Design a shelf for the rear fuselage of a survey drone. It holds the autopilot's box and the pusher motor's speed controller: 0.3 kg in all, at 2 g.

Datum: fuselage centreline, station aft from the nose, in mm. The shelf spans two bulkheads whose facing sides are at stations 603 and 945. Each is 3 thick and has two slots, 20.15 wide and 3.15 high, at 18 either side of the centreline, all at one level. Inside the hull there is room for 80 either side at the front and 42 at the back.

The box, 64 × 104, stands centred at 778. Its four posts, on 55 × 95 with the long way fore and aft, take 2.9 tapping screws from below.

The controller, 22 × 44, sits at 900 on a 52 × 64 metal plate that is glued to the shelf. It needs cooling air on the plate's underside too. Yearly need: 150.

The load is small: 0.3 kg at 2 g is 6 N. A flat sheet slotted into both bulkheads carries it, so I laser-cut 3 mm birch plywood and glue its four 20 mm tabs.

The shelf tapers with the hull, from 112 mm wide at the front to 96 at station 838 and 68 at the back. That stays clear of the skins and still reaches past the metal plate's edges.

A 22 × 44 mm window under the controller bares the plate's underside to the air, and leaves at least 10 mm of glue all round. Four 3.4 mm holes match the box's posts. Windows of 80 × 90 mm ahead of the box and 40 × 76 mm under it save weight.

The weakest section is near the rear of the front window, at station 690, where the two strips total about 27 mm. With the load at mid-span, 3 N × 87 mm = 261 N mm, over 41 mm³, is under 7 MPa.

The part in build123d (millimetres):

```python
"""Avionics tray. x runs across from the fuselage centreline and y aft from the nose; z = 0 is the middle of the sheet, which sits 26.5 below the centreline."""

from types import SimpleNamespace as Sizes
from build123d import *

PLY = 3
CLEAR = {3: 3.4, 4: 4.5}  # clearance holes for M3 and M4
REAR_FRAME = 601.5
TAIL_FRAME = 946.5
TAB = 20
AVIONICS_TRAY_Z = -26.5
BOX = Sizes(w=64, length=104, h=34, station=778, posts=(55, 95), lid=1.5)
ESC = Sizes(w=22, length=44, h=12, station=900, plate=1.5)
CUT = Mode.SUBTRACT


def about(middle, size):
    return middle - size / 2, middle + size / 2


def plate(sketch, t=PLY):
    with BuildPart() as flat:
        extrude(sketch, t / 2, both=True)
    return flat.part


AVIONICS_SLOTS = [(x, AVIONICS_TRAY_Z, TAB, PLY) for x in (-18, 18)]


def tabs(start, end, offsets):
    """Tabs that pass through the bulkheads at both ends of a plate whose y runs aft."""
    with Locations(*[(x, y) for x in offsets for y in (start, end)]):
        Rectangle(TAB, PLY)


def windows(places, w, length):
    with Locations(*places):
        RectangleRounded(w, length, min(w, length) / 4, mode=CUT)


start, end = REAR_FRAME + PLY / 2, TAIL_FRAME - PLY / 2
with BuildSketch() as sketch:
    Polygon((56, start), (48, BOX.station + 60), (34, end), (-34, end), (-48, BOX.station + 60), (-56, start), align=None)
    tabs(REAR_FRAME, TAIL_FRAME, [slot[0] for slot in AVIONICS_SLOTS])
    windows([(0, 660)], 80, 90)
    windows([(0, BOX.station)], 40, 76)
    windows([(0, ESC.station)], ESC.w, ESC.length)
    with Locations(*[(x, y) for x in about(0, BOX.posts[0]) for y in about(BOX.station, BOX.posts[1])]):
        Circle(CLEAR[3] / 2, mode=CUT)

result = plate(sketch.sketch)
```
